Between the two belt stages of a rotary drive runs a small shaft, 2,000 of them a year, at up to 800 rpm. From the front face of its front bearing, it carries in order: that bearing, 4 x 8 x 3; an aluminium belt pinion of 5.5 mm bore from 3.7 to 16.3, with a thin rim; a loose belt guide; a 5 x 11 x 4 bearing from 17 to 21; and a belt wheel of 5 mm bore from 21 to 30, whose M3 set screw stands at 26.2.

The pinion's belt is 10.9 mm across its back and must not run off forward. The pocket round it is 13.6 mm wide, and a wall stands at 30.4. Peak torque is 0.25 Nm from wheel to pinion. The belts pull sideways with about 50 N at 10 and 27 N at 25.1.

All but the front bearing slide on from the rear, so the diameters step down that way from one collar. The collar is 11.5 mm across and 0.4 thick. It stops the pinion and also serves as its front belt flange, standing 0.3 mm above the belt's back.

Stresses are low. The overhung wheel gives 27 x 6.1 = 165 Nmm at the rear bearing, which is 13 MPa on 5 mm. I choose 303 stainless because it turns well and needs no plating on its fits.

The pinion's seat is knurled, at 5.52 mm for a 5.5 bore. The light press spares the thin rim, and the knurl carries the torque. Both bearing seats are ground in one holding, 0.005 mm over size. Behind them the shaft drops to 4.98, so the wheel slips on. A flat over the last 6 mm, 2 mm from the axis, takes the wheel's set screw. The shaft is 30 mm long and clears the wall by 0.4.

The part in OpenSCAD (millimetres):

```openscad
// Layshaft. Its collar is the front flange of the lay pinion.

$fn = 96;

eps = 0.01;
EDGE = 0.3;  // broken edges and lead-ins
SNUG = 0.005;
LIGHT = 0.01;
SLIP = -0.02;
LAY_FRONT = [4, 8, 3];
LAY_REAR = [5, 11, 4];
OUTPUT_BELT = [144, 12];
BELT_PLAY = 0.6;
GUIDE_D = 11.5;
LAY_Y = 13.3;
GUIDE_T = 0.4;
GUIDE_HUB = [6.4, 0.3];
LAY_PINION_Y = LAY_Y + LAY_FRONT[2] + GUIDE_HUB[1] + GUIDE_T;
LAY_PINION_L = OUTPUT_BELT[1] + BELT_PLAY;
LAY_PINION_BORE = 5.5;
LAY_SEAT_D = LAY_PINION_BORE + 2 * LIGHT;  // a light press under the pinion's thin rim; the knurl carries the torque
GUIDE_Y = LAY_PINION_Y + LAY_PINION_L;
LAY_REAR_Y = GUIDE_Y + GUIDE_T + GUIDE_HUB[1];
WHEEL_Y = 33.5;
WHEEL_L = 9.8;
WHEEL_BORE = 5;
LAY_FLAT = [2, 6];
LAY_L = WHEEL_Y + WHEEL_L - LAY_Y;
LAY_SEAT = [LAY_PINION_Y - LAY_Y, GUIDE_Y - LAY_Y - EDGE];
LAY_JOURNAL = [LAY_SEAT[1], LAY_REAR_Y + LAY_REAR[2] - LAY_Y];
LAY_FRONT_END = [
    [LAY_FRONT[0] - 2 * EDGE, 0],
    [LAY_FRONT[0] + SNUG, EDGE],
    [LAY_FRONT[0] + SNUG, LAY_FRONT[2]],
    [5.2, LAY_FRONT[2]],
    [5.2, LAY_SEAT[0] - GUIDE_T],
    [GUIDE_D, LAY_SEAT[0] - GUIDE_T],
];
LAY_REAR_END = [
    [GUIDE_D, LAY_SEAT[0]],
    [LAY_SEAT_D, LAY_SEAT[0]],
    [LAY_SEAT_D, LAY_SEAT[1] - 0.5],
    [LAY_REAR[0] + SNUG, LAY_SEAT[1]],
    [LAY_REAR[0] + SNUG, LAY_JOURNAL[1]],
    [WHEEL_BORE + SLIP, LAY_JOURNAL[1]],
    [WHEEL_BORE + SLIP, LAY_L - EDGE],
    [WHEEL_BORE - 2 * EDGE, LAY_L],
];

// The sketch that a turned piece is revolved from, given as [diameter, z] points.
module half_section(points) {
    polygon([for (p = points) [p[0] / 2, p[1]]]);
}

// The pinion's seat is knurled, and drawn smooth
module shaft() {
    difference() {
        rotate_extrude()
            half_section(concat([[0, 0]], LAY_FRONT_END, LAY_REAR_END, [[0, LAY_L]]));
        translate([LAY_FLAT[0], -WHEEL_BORE / 2, LAY_L - LAY_FLAT[1]])
            cube([WHEEL_BORE, WHEEL_BORE, LAY_FLAT[1] + eps]);
    }
}

shaft();
```
